- Lengthens one of a saddle's two table ways, so that sliding chip covers can park beyond the table's travel. The table itself never touches it.
- Datum: the saddle's end face, and the upper outer edge of its way. The way is 50 mm high.
- Plastic guides on the covers grip the way's outer edge above and below, 25 mm deep, with 1 mm of play. They must pass the joint without a step.
- At 0 to 15 mm from the end face, an upright steel flange supports the piece from below, from 30 to 80 mm inside the outer edge. 30 mm below the piece it widens to a plate, which reaches 237 mm down and is screwed flat to the saddle. The nearest screws sit 115 mm inside the outer edge, 55 and 165 mm below the piece.
- An end plate closes the space 690 mm from the end face. It is taken off to fit the covers. It weighs 26 kg and hangs on two of these pieces. Its M8 screw enters 40 mm inside the edge and 25 mm below the top.
- Load: about 40 kg of covers. Only the flange holds the piece.
- 80 a year. Chips and oil.

The guides set the section. They must find the same 50 mm between top and underside as on the saddle, so the rail is 50 high. A width of 80 leaves 30 mm free for the guides and 50 to weld to the flange.

The bar's strength plays no part: 400 N of covers and 130 N of end plate at its free end, and its own 220 N at half its length, give (530 x 690 + 220 x 345) / 33,300 = 13 N/mm². Plain S235 flat bar will do, and it welds well. The welds that join the bar to the narrow flange and to its gusset carry the same moment and are still to be tested.

The narrow flange alone is too weak: 50 wide and 15 thick, it comes to 441,600 / 1,875 = 236 N/mm², which is the yield of S235. So each rail has a gusset 10 mm thick, welded 100 mm along its underside and 200 mm down the flange's outer face. It stands in the middle of the rail's width, so that the same piece fits either way. There it lies 35 to 45 mm inside the outer edge, 10 mm clear of the guides, and leaves 5 mm of the narrow flange for its outer weld. At the foot of the flange's narrow part the gusset is still 85 deep, and the two together have a section modulus of 23,000 mm³: 441,600 / 23,000 = 19 N/mm². The gusset's lower end presses on the saddle 145 mm below the upper screw, which then holds 441,600 / 145 = 3,000 N. This bends the plate over the 75 mm from gusset to screw; with 80 mm of its height at work, that is 3,000 x 75 / 3,000 = 75 N/mm².

The bar is simply sawn to 693 mm, 3 of them stock at the saddle's end, with one M8 hole tapped 25 mm deep in the end that meets the removable plate. The gusset is cut from 10 mm S235 plate and welded to the bar before both are welded to the flange.

Welding would pull a finished rail out of line with the way. So the sides that the guides touch are milled after welding and stress relief, in one set-up with the flange's seat. The bar therefore starts with stock on these sides. Its end at the saddle is milled flush with that seat, which leaves 690 mm.

The model, in build123d:

```python
"""Carrier rail, as finished. The origin is the middle of the section at the end plate, and x runs to the saddle's end face."""

from build123d import *

PX = Vector(1, 0, 0)
PY = Vector(0, 1, 0)
SADDLE_HALF = 2330
XWAY_Y, XWAY_Z = (260, 450), (670, 720)
CARRIER_END = 3030
CARRIER_END_T = 10
FLANGE_T = 15
GUSSET_L, GUSSET_H, GUSSET_T = 100, 200, 10  # along the rail, down the flange, and its thickness; the narrow flange alone would yield


def both(half):
    return (-half, half)


def length(span):
    return span[1] - span[0]


def at_x(axis, x):
    return Vector(x, *axis)


def round_x(d, axis, span):
    return Solid.make_cylinder(d / 2, abs(length(span)), Plane(at_x(axis, min(span)), z_dir=PX))


def outline(points):
    return Face(Wire.make_polygon(points))


def run_y(section, span):
    """A section drawn in (x, z), run along y."""
    return Solid.extrude(Plane.XZ.offset(-span[0]) * section, PY * length(span))


def join(*solids):
    add(list(solids))


def cut(*solids):
    add(list(solids), mode=Mode.SUBTRACT)


RAIL_Y = (370, XWAY_Y[1])
CARRIER_END_SCREW_D = 8

with BuildPart() as rail:
    Box(CARRIER_END - CARRIER_END_T - SADDLE_HALF, length(RAIL_Y), length(XWAY_Z), align=(Align.MIN, Align.CENTER, Align.CENTER))
    # the gusset fills the corner between the rail's underside and the flange; in the middle, it suits both ways
    corner_x, corner_z = CARRIER_END - CARRIER_END_T - SADDLE_HALF - FLANGE_T, -length(XWAY_Z) / 2
    join(run_y(outline([(corner_x - GUSSET_L, corner_z), (corner_x, corner_z - GUSSET_H), (corner_x, corner_z)]), both(GUSSET_T / 2)))
    cut(round_x(CARRIER_END_SCREW_D, (0, 0), (0, 25)))

result = rail.part
```
